- A coloured disc that fills the round opening in each side of a toy robot's head; the same piece should fit left and right.
- Opening: 16 mm across, through a wall 1.8 mm thick with a flat outer face. The head's seam runs through its middle, so the opening is two half circles until the head is closed.
- A child will pick at it with fingernails. It must not come out.
- The head is white; this piece is blue.
- Two for each robot, 200,000 a year.

Because the opening splits at the seam, the cap can be wider inside than the hole. A flange of 17.5 mm, 1 mm thick, lies behind the wall, and a pull from outside can't draw it through 16 mm. Glue to one head shell keeps it in place during assembly and against a push from outside.

The visible disc is 15.9 mm across, which leaves 0.05 mm all round. It rises 1.5 mm from the flange. With 0.2 mm of play behind the wall, its face lies 0.5 mm below the head's surface, so there is no edge for a fingernail.

The back is hollowed to leave a face of 1.1 mm, which avoids a thick slug that would sink. The piece is round and flat-faced, so one mould serves both ears. It is ABS, parted in the flange and painted before assembly, away from the white shells.

The part in CadQuery (millimetres):

```python
"""Ear cap."""

import math
import cadquery as cq

PIN_DRAFT = 0.6  # ribs, bosses and bores
EAR_D = 16
EAR_CAP = (EAR_D - 0.1, 1.5, 1.1)


def rise(length, angle=PIN_DRAFT):
    return abs(length) * math.tan(math.radians(angle))


def flanged_cap(d, length, wall, brim=0.8):
    """A cup along z with its flange under z = 0."""
    top_r = d / 2 - 0.08 * length / (length + 4)
    bore_r = d / 2 - wall - 0.1  # at z = length + 4
    floor = length - wall
    return (
        cq.Workplane("XZ")
        .polyline(
            [
                (0, floor),
                (bore_r + rise(length + 4 - floor), floor),
                (bore_r + rise(length + 4 + 1), -1),
                (d / 2 + brim, -1),
                (d / 2 + brim, 0),
                (d / 2, 0),
                (top_r, length),
                (0, length),
            ]
        )
        .close()
        .revolve(360, (0, 0), (0, 1))
    )


result = flanged_cap(*EAR_CAP)
```
